- Job: closes the top of a robot's wrist, between two side plates, and carries two small lamps.
- Datum: the wrist's pitch axis; x to the rear, y to the left.
- Support: a solid block from x = 130 to 182, 50 mm wide, with M4 threads 8 mm deep at (156, 20) and (173, 20). Side plates level with its top run from x = 58 to 182, with their outer faces at y = ±29.8.
- Lamps, on top: a 90 g flood lamp with its foot centred on (105, 2) and a 30 g spot lamp with its foot centred on (118, -21). Each foot has two M4 threads, 12 mm apart along x and 6 mm deep.
- Turning cheeks sweep 42 mm round the axis.
- The foot of a tool clamp lies against the left side plate's outer face. From x = 142 to 170 it rises above the block's top, by up to 5 mm.
- Rain, and knocks from handled objects.
- Yearly need: 30.

A flat plate is enough, because the block and both side plates support it from below. It is 120 x 59 mm, flush with the right plate's outer face and the block's rear. Its left edge stops at y = 29.3, because a flush edge would have no gap to the foot of the tool clamp; this one has 0.5 mm. It ends at x = 62, clear of the sweep of the cheeks.

The lamps' shallow threads settle the thickness. They are screwed on from below with M4 x 8. Through 3.04 mm sheet, 5 mm of screw enters a thread 6 mm deep. Through 1.9 mm sheet the screw would touch bottom before it clamps.

I laser-cut it from 5052 and anodise it black. It has six equal 4.5 mm holes, two for the block and four for the lamps. With the lamps already on, it goes on as one unit with two M4 x 10 screws.

The spot lamp's two holes lie at y = -20, 1 mm inward of its place in the brief, and I ask the lamp's designer to move it with them. At y = -21 its button heads, 7.6 mm wide, would pass the right side plate under the cover by only 0.2 mm, less than the 0.25 mm of play in their holes. At y = -20 they pass it by 1.2 mm.

CAD program (build123d, mm):

```python
"""Wrist cover. Here x runs forward from the pitch axis, so the brief's x values are negative; z = 0 is the underside, 24 mm above the axis."""

from functools import cache
from build123d import *

T_SHEET = 3.04
T_PLATE = 4.76
CLEAR = {3: 3.4, 4: 4.5, 5: 5.5, 6: 6.6, 8: 9, 10: 11, 16: 16.5}
WRIST_Y = 25
CLAMP_PLAY = 0.5  # between the left edge and the foot of the tool clamp
ROOT_U = -182
COVER_FIXINGS, FLOOD_AT, SPOT_AT, BULLET_SCREWS = [(-173, 20), (-156, 20)], (-105, 2), (-118, -20), (-6, 6)  # the spot lamp's screw heads clear the right side plate by 1.2 mm
BULLET_HOLES = [(u + step, y) for u, y in (FLOOD_AT, SPOT_AT) for step in BULLET_SCREWS]
HIGH = (Align.CENTER, Align.CENTER, Align.MAX)


def profile(corners, plane=Plane.XY):
    """A sketch of one closed outline. A corner (x, y, r) is rounded."""
    with BuildSketch(plane) as sketch:
        Polygon(*[corner[:2] for corner in corners], align=None)
        for x, y, radius in (corner for corner in corners if len(corner) > 2):
            fillet(sketch.vertices().sort_by_distance((x, y))[0], radius)
    return sketch.sketch


def oblong(x0, x1, y0, y1, radius=0):
    """The corners of a rectangle."""
    return [(x, y, radius) if radius else (x, y) for x, y in ((x0, y0), (x1, y0), (x1, y1), (x0, y1))]


def drill(d, places, plane=Plane.XY, depth=None):
    """Holes square to a plane: through all, or from the plane down to a depth."""
    with Locations(*[plane.location * Pos(*place) for place in places]):
        if depth:
            Cylinder(d / 2, depth, align=HIGH, mode=Mode.SUBTRACT)
        else:
            Hole(d / 2, 1000)


@cache
def make_wrist_cover():
    with BuildPart() as cover:
        extrude(profile(oblong(ROOT_U, -62, -WRIST_Y - T_PLATE, WRIST_Y + T_PLATE - CLAMP_PLAY, 3)), T_SHEET)
        drill(CLEAR[4], COVER_FIXINGS + BULLET_HOLES)
    return cover.part


result = make_wrist_cover()
```
